A pneumatic sack manipulator stands on a round steel column, 219 mm across, in a hall full of cement dust. A round opening of 100 mm, cut square to the column's axis, lets a fitter's hand reach an air fitting inside; this part closes it between visits. The wall there is 14.5 mm thick and may be drilled or tapped. Measured from the opening's centre, support rollers run on the column from 96 mm downward and a weld begins 83 mm upward. A post on the turning arm passes 195 mm from the column's axis. It carries no load but a chance knock, and 200 are needed a year.

The cover has to lie on a curved wall and come off with one tool. I cut it from 2 mm S235 sheet by laser and roll it to an inside radius of 111.5 mm, the column's 109.5 and 2 for a gasket, which needs no special tooling.

The opening spans 54 degrees of the wall. The cover spans 68, so it overlaps by 13 mm at each side. It is 148 mm high, which gives 24 mm above and below and stays clear of the rollers and the weld.

That extra height is for the screws. Two 6.6 mm holes sit 62 mm above and below the centre, for M6 screws into the wall, 12 mm from the opening's rim. Two are enough for a part without load. The corners are rounded to 10 mm, because people work beside it. Metal on metal wouldn't keep cement out: the screws hold only the middle line, so a cover rolled 1 mm too wide in radius would stand 0.17 mm off the wall at its sides, and most cement grains are under 0.1 mm. So the cover has a gasket of 3 mm closed-cell EPDM foam, glued to its inside and cut to its outline, with the 100 mm opening and the two screw holes left free. The screws are tightened until the foam is 2 mm thick, the room that the sheet's radius leaves it; M6 x 12 then reach 8 mm into the wall. The model is the steel sheet alone, since the foam is a piece of its own. At the sides of a cover rolled so much too wide the gap is 2.17 mm, which the foam still fills, and it can bend the sheet outward only while it presses on it.

The model, in CadQuery:

```python
"""Hand hole cover. The column's axis is z; the opening faces +y, with its centre at z = 0."""

import cadquery as cq

COLUMN_D = 219
HATCH = dict(high=148, arc=68, t=2, r=10, hole=6.6, screws=(-62, 62))  # the cover
GASKET_T = 2  # room under the sheet for its gasket: 3 mm EPDM foam, as the screws squeeze it

part = (
    cq.Workplane("XZ")
    .moveTo(COLUMN_D / 2 + GASKET_T, 0)
    .rect(HATCH["t"], HATCH["high"], centered=(False, True))
    .revolve(HATCH["arc"], (0, 0, 0), (0, 1, 0))
    .rotate((0, 0, 0), (0, 0, 1), 90 - HATCH["arc"] / 2)
    .edges("%LINE and (not |Z)")
    .fillet(HATCH["r"])
)
holes = (
    cq.Workplane("XZ")
    .pushPoints([(0, z) for z in HATCH["screws"]])
    .circle(HATCH["hole"] / 2)
    .extrude(-COLUMN_D)
)

result = part.cut(holes)
```
